Before each cut the operator of a dividing head locks the spindle by hand with a key, and this screw supplies the push: at least 7.6 kN from no more than 25 N m. It works in an M14 × 1.5 thread in the iron drum that starts 3 mm inside the drum's side face, behind a 14.5 mm clearance hole, and is 23 mm long, and it presses the flat back of a 12 mm bronze shoe, with a 4 mm hole in its middle, 24 mm inside the face. The key goes in from outside, past the rim of a 110 mm index plate whose centre is 70 mm from the screw; the screw must end short of the plate's back, 29 mm from the face, and 400 are needed a year for a place full of coolant and chips.

The push is 25/(0.2 × 0.014) = 8.9 kN, above the 7.6 kN asked. The screw is tightened and slackened at every division, so it is turned from toughened 42CrMo4.

It is 46.5 mm long. The inner 23.5 mm are threaded, of which 21 mm engage the drum. The rest is a plain 14 mm stub that stands 22.5 mm out of the face, 6.5 mm short of the plate's back, with a rounded end.

The socket is 8 mm across flats and 10 mm deep, broached over a pilot hole that goes 2 mm deeper to take the broaching chips. It lies wholly in the plain stub, so it weakens no thread. Even if the hexagon's 9.2 mm corners are counted as a round bore, 25 N m gives only 57 MPa of shear in the wall.

A 1.2 mm chamfer leads the inner end into the thread and leaves an 11.6 mm flat to press on the shoe.

The model, in CadQuery:

```python
"""Lock screw. Z counts outward from the spindle's axis; the drum's side face is at Z = 58."""

from math import cos, radians, tan
import cadquery as cq

STUB_END = 80.5
STUB_ROUND = 2
LOCK_D = 14
LOCK_X = 34
LOCK_AF, LOCK_SOCKET, LOCK_PILOT_D, LOCK_PILOT = 8, 10, 8.1, 12


def half(*points):
    """Half a section through the Z axis, from (radius, z) corners."""
    return cq.Workplane("XZ").polyline(points).close()


def drilled(d, depth, point=118):
    """A blind hole with its drill point, down from z = 0."""
    tip = -depth - d / 2 / tan(radians(point / 2))
    return half((0, 1), (d / 2, 1), (d / 2, -depth), (0, tip)).revolve(360, (0, 0, 0), (0, 1, 0))


LOCK = [(LOCK_D / 2 - 1.2, LOCK_X), (LOCK_D / 2, LOCK_X + 1.2)]

screw = (
    half((0, LOCK_X), *LOCK, (LOCK_D / 2, STUB_END), (0, STUB_END))
    .revolve(360, (0, 0, 0), (0, 1, 0))
    .edges(">Z")
    .fillet(STUB_ROUND)
    .cut(drilled(LOCK_PILOT_D, LOCK_PILOT, 140).translate((0, 0, STUB_END)))
)
socket = (
    cq.Workplane("XY", origin=(0, 0, STUB_END))
    .polygon(6, LOCK_AF / cos(radians(30)))
    .extrude(-LOCK_SOCKET)
)

result = screw.cut(socket)
```
